- Stiffens one side of a bolted-in arm section of a camera crane.
- That section is a box of 4 mm aluminium sheet, 770 long between its end flanges, 366 high and 180 wide. This piece is welded flat on the outside of one side sheet, and may cover all of it.
- The sheet has a row of three slots, about 217 × 20, centred on its length at 253 mm pitch, with their middles 36 mm below the top edge. They must stay open.
- The arm bends the box with 4 kN m up and down, and with 3 kN m sideways when the carriage hits its buffers.
- Outdoor use; low mass matters.
- Four needed a year.

Thicker side sheets would put metal at mid-height, where it helps against sideways bending but does little against bending up and down. A frame puts it at the edges, where it helps against both. Cut from 8 mm 6061 plate, it has a 22 mm rail along top and bottom, and four 12 mm uprights that part it into three windows of about 241 × 322 mm. Each slot lies within a window, with 12 mm to spare at either end.

If the rails worked alone, 4 kN m over 344 mm of height would put 5.8 kN in each, and 3 kN m over 188 mm of width another 8 kN. On 22 × 8 mm that is 78 MPa together, and the sheets share it.

Laser cutting makes the frame in one piece, so no joint lies in a rail. The windows' corners have 6 mm radii.

CAD program (FreeCAD, mm):

```python
"""Extension frame. x runs along the box from the middle of its length, and y up from the middles of the slots, 36 below the top edge."""

import FreeCAD as App
import Part
from FreeCAD import Vector

ARM_Z = (-330, 36)
FLANGE_T = 15
EXT_L = 800
EXT_FRAME_T = 8
EXT_RAIL = 22
EXT_RIB = 12
EXT_BOX_L = EXT_L - 2 * FLANGE_T

EXT_BAY = (EXT_BOX_L - 4 * EXT_RIB) / 3
EXT_BAYS = [(EXT_BAY + EXT_RIB) * k for k in (-1, 0, 1)]

frame = Part.makeBox(EXT_BOX_L, ARM_Z[1] - ARM_Z[0], EXT_FRAME_T, Vector(-EXT_BOX_L / 2, ARM_Z[0], 0))
for x in EXT_BAYS:
    bay = Part.makeBox(
        EXT_BAY,
        ARM_Z[1] - ARM_Z[0] - 2 * EXT_RAIL,
        EXT_FRAME_T,
        Vector(x - EXT_BAY / 2, ARM_Z[0] + EXT_RAIL, 0),
    )
    bay = bay.makeFillet(6, [e for e in bay.Edges if e.BoundBox.ZLength > EXT_FRAME_T / 2])
    frame = frame.cut(bay)

result = frame
Part.show(result)
```
